Two cast half shells meet in a round barrel at a robot's wrist, and two M3 screws clamp them. The screw heads, 5.5 mm across, lie in recesses in the barrel's side, centred 12 mm from the joint's seam. They look untidy and collect crumbs. We want something bright over them that a fitter can take off without dismantling the wrist.

The barrel is 87 mm across at the half shells' split and 86.2 mm square to it, up to 15 mm from the seam, and widens beyond. Being cast and painted, it varies by a few tenths. The next link turns right at the seam, so keep some clearance there. Its lid also reaches back over about a quarter of the way round the barrel, and its inside turns at a radius of 44.8 mm by the seam, growing to 45.7 mm at 15 mm. It carries no load but should not rattle or slip. We use 1,500 a year.

A closed ring would have to go on before the wrist does, and would fit only one barrel size. An open spring band solves both. It is a strip of 301 stainless, 0.5 mm thick, cut flat, polished and rolled to 375°, so its ends lap until it is on. On the barrel they leave a gap of about 3 mm.

Rolled to 86.6 mm inside, 0.4 less than the barrel at the split, a band is too slack to hold. With the strip's second moment of 0.151 mm⁴, each side presses with 2 × 193,000 × 0.151 × 0.4 / (π × 43.5³) = 0.09 N, and the band weighs 0.15 N, so it slips; on a barrel a few tenths small it is loose. So the 271 mm strip is rolled to 82 mm inside, and its ends lap by 11 mm. The model below shows it like that, before it is on; its second half turn has a 0.3 mm larger radius, so that one end passes over the other. On the barrel it presses with 1.1 N a side and, at a friction of 0.2, holds three times its weight. Its width runs from 0.5 to 15 mm from the seam: clear of the next link on one side, and up to where the barrel widens on the other. The screw heads, from 9.25 to 14.75 mm, lie under it. On the barrel its outside is at a radius of 44 mm, which leaves 0.8 mm to the next link's lid.

To come off sideways the ends must open to 87 mm, which means an average radius of about 59 mm. The bending stress is then 193,000 × 0.25 × (1/41.3 - 1/59) = 350 MPa, and perhaps double opposite the gap. Hard-rolled 301 springs back from that; soft stainless would stay open. The band can't open where the next link's lid covers it, so the fitter first turns the joint until the lid lies over the gap, and draws the band off the other way.

The part in build123d (millimetres):

```python
"""Wrist ring. The bright band over the wrist's clamp screws. It is an open spring, which takes up the castings' tolerance and is prised off for service."""

import math
from build123d import *

WRIST_R = 42.5
SEAM = 0.5  # each link ends this far short of its joint's middle
LEAD_IN = 0.4


def section(*corners, edge=LEAD_IN):
    """The half section of a round piece from (radius, height) corners, with a lead-in on each square outer edge."""
    points, turn = [], math.copysign(1, sum(a[0] * b[1] - a[1] * b[0] for a, b in zip(corners, corners[1:] + corners[:1])))
    for before, at, after in zip(corners[-1:] + corners[:-1], corners, corners[1:] + corners[:1]):
        here, back, on = Vector(*at), Vector(*before) - Vector(*at), Vector(*after) - Vector(*at)
        sharp = edge and at[0] > 0 and turn * on.normalized().cross(back.normalized()).Z > 0.95 and min(back.length, on.length) > 2.2 * edge
        points += [here + way.normalized() * edge for way in (back, on)] if sharp else [here]
    return Face(Wire.make_polygon([(p.X, 0, p.Y) for p in points]))


WRIST_RING = 15
BAND_SEAT, WRIST_BAND = WRIST_R + 1, (0.5, 2.5, 375)  # the band, free as it is rolled: thickness, how much its radius is under the barrel's, degrees
LAP_STEP = 0.3  # its second half turn has this much more radius, so that one end passes over the other

bore = BAND_SEAT - WRIST_BAND[1]
with BuildPart() as part:
    strip = section((bore, SEAM), (bore + WRIST_BAND[0], SEAM), (bore + WRIST_BAND[0], WRIST_RING), (bore, WRIST_RING), edge=0)
    revolve(strip, Axis.Z, 180)
    revolve(strip.rotate(Axis.Z, 180), Axis((LAP_STEP, 0, 0), (0, 0, 1)), WRIST_BAND[2] - 180)

result = part.part
```
